- Holds a 12 mm lens against its seat in a small telescope. The same ring serves six places in each instrument, 3,000 a year.
- The lens cells have a 13 mm thread of 0.5 mm pitch.
- Datum: where the ring touches the lens. In some cells that is the lens's flat face, in others its curved face of 15.5 mm radius.
- Light must pass through a clear 10.5 mm opening.
- From the datum to the cell's mouth there are at least 3.2 mm, and the ring must not stand out.
- It is screwed in from the mouth, by hand, with a flat tool.
- The only load is light pressure on glass.
- Stray reflections spoil the picture.

Thread and opening leave a ring 13 mm outside and 10.5 mm inside, so 1.25 mm of brass. I turn it from C360 bar, which takes the fine thread cleanly, and blacken it against reflections.

At 2.5 mm thick it has five turns of thread, enough to start straight by hand, and it stays 0.7 mm below the mouth of the shallowest cell.

The face towards the lens is flat and its inner edge is left plain. On a flat lens the face bears from 10.5 mm out to the lens's edge; on a curved one that edge touches in a circle at 10.5 mm. So one ring suits both. The outer edge on this side has a 0.3 mm chamfer to lead the thread in.

A slot 1 mm wide and 0.6 mm deep runs across the other face for the tool, and leaves 1.9 mm of ring beneath it.

The model, in CadQuery:

```python
"""Lens ring."""

import cadquery as cq

EASE = 0.3
LENS_CLEAR = 10.5
LENS_THREAD = 13
LENS_RING_T = 2.5
SPANNER_SLOT = 1
SPANNER_DEPTH = 0.6

d = LENS_THREAD
inside = LENS_CLEAR
thick = LENS_RING_T

ring = (
    cq.Workplane("XY")
    .circle(d / 2)
    .extrude(thick)
    .faces("<Z")
    .edges()
    .chamfer(EASE)
    .cut(cq.Workplane("XY").circle(inside / 2).extrude(thick))
)

slot = (
    cq.Workplane("XY", origin=(0, 0, thick - SPANNER_DEPTH))
    .rect(60, SPANNER_SLOT)
    .extrude(SPANNER_DEPTH)
)

result = ring.cut(slot)
```
